The moving leg of a folding tablet stand, with the middle of its hinge. Datum: foot of the hinge axis; x up it, y along this leg, z away from the fixed leg; angles from +y to +z.

- Opens by hand from 0 to 60°, stops there against 2,100 N mm, and stays where left: about 88 N mm of friction, half of it from the pin.
- Fixed leg: 8 mm knuckles at x 0–4.4 and 16.6–21, their inner faces opening 1° towards +z; from 180 to 360° they reach in to x 5.5 and 15.5. A ledge between them has its stop face at −43.6°, from 2.9 mm out.
- Pin: 3.4 mm, with two ribs 3.55 mm across at x 12.4–15.4.
- Soft hook to be held: z 0–4, y 67–111, notch corner x 10, y 88; 7 N on its lip.
- Yearly need: 200,000.

Half the friction must come from this leg itself. Two pads, 1.2 mm across and 2.9 mm from the axis, stand 0.27 mm proud where the barrel is widest. That is 0.12 mm more than the gap, so they spring the fixed knuckles apart. Ramps lead them in.

The barrel is 9.8 mm long, to pass between the inner steps. From 0 to 120° it widens to 12 mm, and the ends of this sector meet the steps at 60°. A relief clears the ledge and ends in a tooth that lands on it at the same angle.

Injection moulding in ABS forms pads, relief and blade in one shot. The blade's heels clear the 8 mm knuckles by 0.3 mm. Between them, a neck of the blade's own 12 x 3.8 mm yields at 42 x 12 x 3.8² / 6 = 1,210 N mm, short of the 2,100 asked by 890. So the neck grows outwards from z 4 to z 5.4, across its 12 mm and from y 0 to 10: 42 x 12 x 5.2² / 6 = 2,270 N mm. The folded stand is 9.4 mm thick there instead of 8. A 2.4 mm tongue with four bosses carries the hook.

The model, in CadQuery:

```python
"""Centre leg."""

import math
import cadquery as cq

DRAFT, GAP_DRAFT = 1.5, 1
THICK, EDGE_R = 4, 1.4               # solid, to bear a hand against the stop; plain inner face
MID = THICK / 2
SET_BACK = 0.2                       # of the inner face: the hooks meet first, and a pinch takes the hinge past shut
HINGE_W = 21
INSET = 0.02                         # the blade's edges lie just inside the hinge's ends
SHOULDER_X, BLADE_CORNER_R = 31, 1.6
KINK_Y, KINK_R = 10.5, 30            # where the sloping edge starts to rise
SEAM_Y, SEAM_ANGLE = 67, 13.5        # the blade's slanted end
PROUD = 0.3                          # the rubber stands beyond the blade's edges
HOOK_ANGLE = 11                      # notch floor, lip and toe lean together
BACK_ANGLE = 27                      # the device leans on this face
NOTCH = (10, 88)                     # corner of back face and floor
NOTCH_W, NOTCH_R = 10.5, 0.8
LIP_X, LIP_THICK = 23.5, 11.2
CREST_R, LIP_R, LIP_END_R, TOE_R = 1.6, 3.5, 6, 6
BOSSES = [(6.5, 77.5), (18.5, 78), (6.5, 103.5), (18.5, 102.5)]
BOSS_D, BOSS_HOLE = 5, 2.4
TONGUE_THICK, TONGUE_EDGE_R, SKIN = 2.4, 0.6, 1         # hard core of the hook
HOOK_ROOT = 2                        # how far the hook's outline reaches into the blade
KEY_HOLES, KEY_HOLE_D = [(12.5, 78), (12.5, 103)], 2    # the two skins join through these
KNUCKLE_R = THICK
SEAM_R = 0.3
OUTER_W = 4.4                        # each outer knuckle
OPENING = 60                         # from folded to the stop
RELIEF_R, LEDGE_R = 2.7, 2.9         # main stop: a ledge right across the fork, in a relief of the middle knuckle
LUG = 1.1                            # the rear stop lugs stand in from the outer knuckles
END_PLAY, SWING_GAP = 0.1, 0.3
HEEL_Y = 2.2                         # the upper blade ends here, over the outer knuckles
NECK_Y, NECK_RISE, NECK_EDGE_R = 10, 1.4, 0.5           # the neck between the heels stands out from the blade
BORE = 3.5
PAD_D, PAD_RAMP, PAD_Z = 1.2, 0.4, 2.9                  # friction pads on the middle knuckle's sides
PAD_SQUEEZE = 0.12                   # each springs its outer knuckle aside: their grip keeps the opening


def slope(angle):
    return math.tan(math.radians(angle))


def polar(radius, angle):
    return radius * math.cos(math.radians(angle)), radius * math.sin(math.radians(angle))


ROOT_X = HINGE_W - INSET
CENTRE_X = OUTER_W + END_PLAY
PAD_H = END_PLAY + PAD_Z * slope(GAP_DRAFT) + PAD_SQUEEZE
SHOULDER_Y = SEAM_Y + SHOULDER_X * slope(SEAM_ANGLE)
RISE = (SHOULDER_X - ROOT_X) / (SHOULDER_Y - KINK_Y)
LEDGE_ANGLE = math.degrees(math.asin(MID / LEDGE_R))    # the ledge's tip lies on the blade's middle plane


def on_seam(x, back=0):
    return x, SEAM_Y + x * slope(SEAM_ANGLE) - back


def rounded(corners):
    """A plan from (point, corner radius) pairs."""
    outline = cq.Wire.makePolygon([cq.Vector(point) for point, _ in corners], close=True)
    plan = cq.Sketch().face(outline)
    for point, radius in corners:
        if radius:
            plan = plan.vertices(cq.selectors.NearestToPointSelector(point)).fillet(radius).reset()
    return plan


def blade_plan():
    return rounded([((INSET, -KNUCKLE_R), 0), ((ROOT_X, -KNUCKLE_R), 0), ((ROOT_X, KINK_Y), KINK_R),
                    (on_seam(SHOULDER_X), BLADE_CORNER_R), (on_seam(INSET), BLADE_CORNER_R)])


def crossing(line, other):
    """Where two lines meet, each a point and a direction."""
    (p, u), (q, v) = line, other
    return (p + u * ((q - p).cross(v).z / u.cross(v).z)).toTuple()


def hook_plan(skin=0):
    """The hook's outline, less a skin all round; its root reaches back into the blade."""
    up, ahead, notch = cq.Vector(1, 0), cq.Vector(0, 1), cq.Vector(NOTCH)
    lip, floor = (cq.Vector(polar(1, a - HOOK_ANGLE)) for a in (0, 90))
    back, back_normal = (cq.Vector(polar(1, a - BACK_ANGLE)) for a in (0, 90))
    edges = [  # each with the radius of the corner that follows it
        ((cq.Vector(on_seam(0, HOOK_ROOT)), cq.Vector(polar(1, SEAM_ANGLE))), 0),                # root
        ((cq.Vector(SHOULDER_X + PROUD - skin, SHOULDER_Y), cq.Vector(RISE, 1)), CREST_R),       # shoulder
        ((notch - back_normal * skin, back), NOTCH_R + skin),                                    # back face
        ((notch - lip * skin, floor), NOTCH_R + skin),                                           # floor
        ((notch + floor * (NOTCH_W + skin), lip), LIP_R - skin),                                 # lip
        ((up * (LIP_X - skin), ahead), LIP_END_R - skin),                                        # top of the lip
        ((notch + floor * (NOTCH_W + LIP_THICK - skin), lip), TOE_R - skin),                     # toe
        ((up * (INSET - PROUD + skin), ahead), 0)]                                               # sole
    return rounded([(crossing(edge, after), r) for (edge, r), (after, _) in zip(edges, edges[1:] + edges[:1])])


def discs(points, d):
    return cq.Sketch().push(points).circle(d / 2).reset()


def drafted(plan, height, edge_r=0, angle=DRAFT):
    """A plan raised from z = 0 with draft, its top edges rounded."""
    part = cq.Workplane("XY").placeSketch(plan).extrude(height, taper=angle)
    if edge_r:
        part = part.faces(">Z").edges().fillet(edge_r)
    return part


def slab(plan, thick, edge_r=0, angle=DRAFT, set_back=0):
    """The same to both sides of a parting plane; the lower face may be set back."""
    lower = drafted(plan, thick / 2 - set_back, edge_r, angle).mirror("XY")
    return drafted(plan, thick / 2, edge_r, angle).union(lower).translate((0, 0, MID))


# the blade, and the tongue with its hollow bosses
behind_hinge = cq.Workplane("XY", origin=(0, -HINGE_W, 0)).box(2 * HINGE_W, 2 * HINGE_W, 2 * HINGE_W)
blade = (
    slab(blade_plan(), THICK, EDGE_R, set_back=SET_BACK)
    .cut(behind_hinge)
    .union(slab(hook_plan(SKIN), TONGUE_THICK, TONGUE_EDGE_R))
    .union(slab(discs(BOSSES, BOSS_D), THICK))
    .cut(slab(discs(BOSSES, BOSS_HOLE), THICK, angle=-DRAFT))
    .cut(slab(discs(KEY_HOLES, KEY_HOLE_D), TONGUE_THICK, angle=-DRAFT))
)

face_x = CENTRE_X + LUG
tooth_angle = -LEDGE_ANGLE - OPENING

# relief for the ledge: it ends in the tooth that meets the ledge at full opening, and runs out to the blade
relief = (
    cq.Workplane("YZ")
    .transformed(rotate=(0, 0, -LEDGE_ANGLE))
    .moveTo(RELIEF_R, 0)
    .lineTo(RELIEF_R, THICK)
    .lineTo(2 * KNUCKLE_R, THICK)
    .lineTo(2 * KNUCKLE_R, 0)
    .threePointArc(polar(2 * KNUCKLE_R, -OPENING / 2), polar(2 * KNUCKLE_R, -OPENING))
    .lineTo(*polar(RELIEF_R, -OPENING))
    .threePointArc(polar(RELIEF_R, -OPENING / 2), (RELIEF_R, 0))
    .close()
    .extrude(HINGE_W)
    .edges(cq.selectors.NearestToPointSelector((HINGE_W / 2, *polar(RELIEF_R, tooth_angle))))
    .fillet(LEDGE_R - RELIEF_R)
)
knuckle = (
    cq.Workplane("YZ", origin=(face_x, 0, 0))
    .circle(KNUCKLE_R)
    .extrude(HINGE_W - 2 * face_x)
    .edges("%CIRCLE")
    .fillet(SEAM_R)
    .cut(relief)
)

# heels, hollowed to swing round the outer knuckles
heel = (
    cq.Workplane("YZ")
    .placeSketch(cq.Sketch().circle(KNUCKLE_R + SWING_GAP).rect(2 * HEEL_Y, 3 * THICK))
    .extrude(CENTRE_X)
)

# the neck between the heels, thickened outwards to bear a hand against the stop
neck = (
    cq.Workplane("XY", origin=(CENTRE_X, 0, MID))
    .box(HINGE_W - 2 * CENTRE_X, NECK_Y, THICK - MID + NECK_RISE, centered=False)
    .faces(">Z")
    .edges()
    .fillet(NECK_EDGE_R)
)
leg = blade.cut(heel).cut(heel.translate((HINGE_W - CENTRE_X, 0, 0))).union(neck).union(knuckle)

# a sector, whose ends meet the fork's lugs at the same opening
sector = (
    cq.Workplane("YZ", origin=(CENTRE_X, 0, 0))
    .lineTo(0, KNUCKLE_R)
    .threePointArc(polar(KNUCKLE_R, 90 + (90 - OPENING) / 2), polar(KNUCKLE_R, 180 - OPENING))
    .close()
    .extrude(HINGE_W - 2 * CENTRE_X)
)
leg = leg.union(sector)

# friction pads, ramped to lead into the fork
for x, side in ((CENTRE_X, -1), (HINGE_W - CENTRE_X, 1)):
    pad = cq.Solid.makeCone(PAD_D / 2 + PAD_RAMP, PAD_D / 2, PAD_H, cq.Vector(x, 0, PAD_Z), cq.Vector(side, 0, 0))
    leg = leg.union(cq.Workplane(obj=pad))

leg = leg.cut(cq.Workplane("YZ").circle(BORE / 2).extrude(HINGE_W))

result = leg
```
